Design the upper half of a toy robot's left upper arm, from shoulder to elbow. The character wants a big, round armoured shoulder.

Datum: shoulder axis at the chest's flat side; x outward, −y toward the hand, z up. The lower half meets yours at z 0. It brings 2 mm pegs at (5, ±5.6) and a 3.6 mm peg at (36.5, −17), all 2.4 high, and a 2.3 mm screw from below at (14.5, −3), whose head sits at z −2.2. Round this screw it has a 4.76 mm recess, 0.8 deep, for the tip of your screw boss.

The torso's bearing is 13 mm in bore, from x −4.2 to 0, and open inside the chest. A rubber ring, 10 × 1.5, at x −1.7 must drag in it, so that the arm stays as set. The forearm clamps round the elbow with a 14.5 mm collar at y −18.0 to −16.6, about x 36.5; its 4.6 mm screw post crosses the arm at (36.3, −24.3).

A child leans on the hand, near y −75, with 14 N. 100,000 a year.

A hollow limb with a bend can't be cored in one piece, so the split at z 0 suits injection moulding: each half opens straight up. ABS gives the gloss and takes the screw. Walls are 1.4 mm.

At the shoulder there is half of a 12.6 mm journal, 0.2 mm free all round, with a flange behind the bearing that holds the arm in. The groove's floor has a radius of 5.3 mm. The ring needs 5.3 + 1.5 = 6.8 mm where the bearing leaves 6.5, and this squeeze gives the friction.

Outside the chest come disc, dome and crest, then a 14.4 mm tube that bends through 50 degrees into the forearm's collar. A 5 mm hole lets the forearm's screw post through, so the arm can't pull out.

The 14 N act about 58 mm from the elbow and try to slide the halves on each other. The largest peg therefore sits right at the collar, in a 3.8 mm hole with its own boss. A rib ties the screw boss to the shell.

The part in CadQuery (millimetres):

```python
"""Left arm top."""

import math
import cadquery as cq

ARC = "arc"                     # marks the middle point of an arc in an outline
RIB_DRAFT = 0.6
WALL = 1.4
PLAY = 0.2                      # between mouldings that run on each other
PILOT_D = 1.8
BOSS_D = 4.6
BEARING_R = 6.5
BEARING_L = 4.2
LUG_T = 2.6
O_RING_X = -1.7
SHOULDER_X, SHOULDER_LEAN, DOME_Y, DOME_LEAN, SOCKET_Y, SOCKET_LEAN = 13.6, 5, 2.6, 12, 3.4, 24
SHOULDER_STUB = [(0, -0.2), (10.4, 0.4), (13, 9), (13, 13), (0, 14)]
SHOULDER_DISC = [(0, -7.2), (12, -6.4), (16.3, -4.3, ARC), (17.9, 0), (16.4, 4.4, ARC), (12.5, 6.5), (0, 7.4)]
SHOULDER_DOME = [(0, -1), (15.8, 0), (16.4, 4.4), (14.8, 9.2, ARC), (10.4, 11.6), (0, 12.4)]
SHOULDER_SOCKET = [(0, 3), (11.6, 4), (11.2, 11.4), (10.3, 12.7), (9.1, 13), (8.5, 14.2), (0, 14.8)]
CREST_SECTION = [(-3.4, 13), (6.8, 13), (6.3, 19.6), (1.8, 20.6, ARC), (-2.9, 18.9)]
CREST_FROM, CREST_TO, CREST_LEAN = -42, 66, 14
ARM_R, ARM_BEND_R, ARM_BEND, ARM_STRAIGHT, ELBOW_AT, ELBOW_IN = 7.2, 12, 50, 14, 15.9, 2
FOREARM_AT, FOREARM_TOE = (36, -32.3), 1.8
ARM_SCREW, ARM_PEGS, FOREARM_SCREWS = (14.5, -3), [(5, -5.6), (5, 5.6)], [(0, 8), (0, -11)]
ELBOW_PEG_Y, ELBOW_PEG_D, ELBOW_BOSS_D, ELBOW_CORE_L = 15.3, 3.6, 6.2, 5        # in the forearm's frame


def tan(degrees):
    return math.tan(math.radians(degrees))


def polar(r, degrees, about=(0, 0)):
    return about[0] + r * math.cos(math.radians(degrees)), about[1] + r * math.sin(math.radians(degrees))


def edges_of(points):
    spots, edges = [cq.Vector(p[0], p[1], 0) for p in points], []
    for i, p in enumerate(points):
        j, k = (i + 1) % len(points), (i + 2) % len(points)
        if len(p) == 2:
            edges.append(cq.Edge.makeThreePointArc(spots[i], spots[j], spots[k]) if len(points[j]) == 3 else cq.Edge.makeLine(spots[i], spots[j]))
    return edges


def outline(points, plane):
    wire = cq.Wire.assembleEdges(edges_of(points)).moved(cq.Location(plane))
    return cq.Workplane(plane).newObject([wire]).toPending()


def inset(points, by):
    """The outline moved in by so much all round."""
    if not by:
        return points
    turn = math.copysign(1, sum(a[0] * b[1] - b[0] * a[1] for a, b in zip(points, [*points[1:], points[0]])))
    edges, moved, k = edges_of(points), [], -1
    inward = lambda edge, t: cq.Vector(0, 0, turn).cross(edge.tangentAt(t))
    for p in points:
        if len(p) == 2:
            k += 1
            a, b = inward(edges[k - 1], 1), inward(edges[k], 0)
            way = (a + b) * (1 / (1 + a.dot(b)))
        else:
            way = inward(edges[k], 0.5)
            middle = edges[k].positionAt(0.5)
            p = (middle.x, middle.y, ARC)
        moved.append((p[0] + by * way.x, p[1] + by * way.y, *p[2:]))
    return moved


def turned(profile, x=0, y=0, lean=0, wall=0):
    """A profile of (radius, level) revolved about an axis in the arm's parting, turned forward from the shoulder's axis; with a wall, the room inside it."""
    profile = [(q[0] if p[0] else 0, *q[1:]) for p, q in zip(profile, inset(profile, wall))]
    c, s = polar(1, lean)
    plane = cq.Plane(origin=(x, y, 0), xDir=(0, 0, -1), normal=(-s, -c, 0))
    return outline(profile, plane).revolve(360, (0, 0, 0), (0, 1, 0))


def upright(profile, at):
    """A profile of (radius, level) revolved about a vertical axis."""
    return (
        cq.Workplane("XZ")
        .polyline(profile)
        .close()
        .revolve(360, (0, 0, 0), (0, 1, 0))
        .rotate((0, 0, 0), (0, 0, 1), 37)
        .translate((at[0], at[1], 0))
    )


def pin(d, at, a, b, draft=RIB_DRAFT):
    """A round of diameter d at level a, drafted to level b."""
    return upright([(0, a), (d / 2, a), (d / 2 - abs(b - a) * tan(draft), b), (0, b)], at)


def boss(d, at, tip, root):
    """A round of diameter d at its tip, which grows toward its root."""
    return pin(d, at, tip, root, -RIB_DRAFT)


def pilot_hole(at, mouth, depth):
    """Cored hole for a thread-forming screw, with its lead-in."""
    r = PILOT_D / 2
    return upright([(0, mouth - 0.5), (r + 0.3, mouth - 0.5), (r + 0.3, mouth), (r + 0.04, mouth + 0.3), (r + 0.04 - depth * tan(0.55), mouth + depth), (0, mouth + depth)], at)


def upper_arm_tube(wall=0.0):
    """From inside the forearm, round the elbow's bend and straight on into the shoulder."""
    end = cq.Workplane(cq.Plane(origin=(0, ELBOW_AT, 0), xDir=(0, 0, -1), normal=(0, 1, 0)))
    r = ARM_R - wall
    bend = end.circle(r).revolve(ARM_BEND, (0, ARM_BEND_R, 0), (-1, ARM_BEND_R, 0))
    lower = end.circle(r).extrude(ELBOW_IN - ELBOW_AT - wall)
    upper = (
        end.circle(r)
        .extrude(ARM_STRAIGHT + 2 * wall)
        .rotate((-ARM_BEND_R, ELBOW_AT, 0), (-ARM_BEND_R, ELBOW_AT, 1), ARM_BEND)
    )
    return (
        bend.union(lower)
        .union(upper)
        .rotate((0, 0, 0), (0, 0, 1), -FOREARM_TOE)
        .translate((FOREARM_AT[0], FOREARM_AT[1], 0))
    )


def upper_arm_body(wall=0.0):
    """Stub, shoulder, dome, socket and bent upper arm of the left side; a wall gives the room inside."""
    stub = turned(SHOULDER_STUB, wall=wall)
    others = [
        turned(SHOULDER_DISC, SHOULDER_X, 0, SHOULDER_LEAN, wall),
        turned(SHOULDER_DOME, SHOULDER_X, DOME_Y, DOME_LEAN, wall),
        turned(SHOULDER_SOCKET, SHOULDER_X, SOCKET_Y, SOCKET_LEAN, wall),
        upper_arm_tube(wall),
    ]
    return cq.Workplane(obj=stub.val().fuse(*(other.val() for other in others)).clean())


journal, flange, groove = BEARING_R - PLAY, -BEARING_L - 0.2, BEARING_R - 1.2

crest = (
    outline(CREST_SECTION, cq.Plane.XY())
    .revolve(CREST_TO - CREST_FROM, (0, 0, 0), (1, 0, 0))
    .rotate((0, 0, 0), (1, 0, 0), CREST_FROM)
    .rotate((0, 0, 0), (0, 0, 1), -CREST_LEAN)
    .translate((SHOULDER_X, 0, 0))
)
peg = [(0, flange - LUG_T - 0.6), (8.4, flange - LUG_T - 0.2), (8.4, flange - 0.1), (journal, flange), (journal, O_RING_X - 1.05), (groove, O_RING_X - 0.95), (groove, O_RING_X + 0.95), (journal, O_RING_X + 1.05), (journal, 1), (0, 1)]
peg_bore = [(0, -BEARING_L - 4), (2.4, -BEARING_L - 4), (2.4, 3), (0, 3)]

# the hollow top half
arm = (
    upper_arm_body()
    .union(crest)
    .union(turned(peg))
    .cut(upper_arm_body(WALL))
    .cut(turned(peg_bore))
    .intersect(cq.Workplane("XY").box(400, 400, 400, centered=(True, True, False)))
)

# bosses and rib, rooted in the wall
clip = upper_arm_body(WALL / 2)
rib_root = 0.5 + (25 - 1.5) * tan(RIB_DRAFT)
rib = (
    cq.Workplane("XZ", origin=(ARM_SCREW[0], 0, 0))
    .polyline([(-0.5, 1.5), (0.5, 1.5), (rib_root, 25), (-rib_root, 25)])
    .close()
    .extrude(25, both=True)
)
elbow = polar(ELBOW_PEG_Y, 90 - FOREARM_TOE, FOREARM_AT)        # this peg keeps the halves from sliding on each other when the forearm levers on them
inner = [boss(BOSS_D, ARM_SCREW, -0.8, 25), rib, *(boss(4.2, at, 0, 14) for at in ARM_PEGS), boss(ELBOW_BOSS_D, elbow, 0, 14)]
for part in inner:
    arm = arm.union(part.intersect(clip))

# holes for the pegs, the screw and the elbow's pin
for at in ARM_PEGS:
    arm = arm.cut(pin(2.2, at, -1, 3, draft=0))
elbow_pin = polar(FOREARM_SCREWS[0][1], 90 - FOREARM_TOE, FOREARM_AT)
arm = (
    arm.cut(pin(ELBOW_PEG_D + PLAY, elbow, 0, ELBOW_CORE_L))
    .cut(pilot_hole(ARM_SCREW, -0.8, 15))
    .cut(pin(BOSS_D + 0.38, elbow_pin, 0, ARM_R + 1, draft=0))
)

result = arm
```
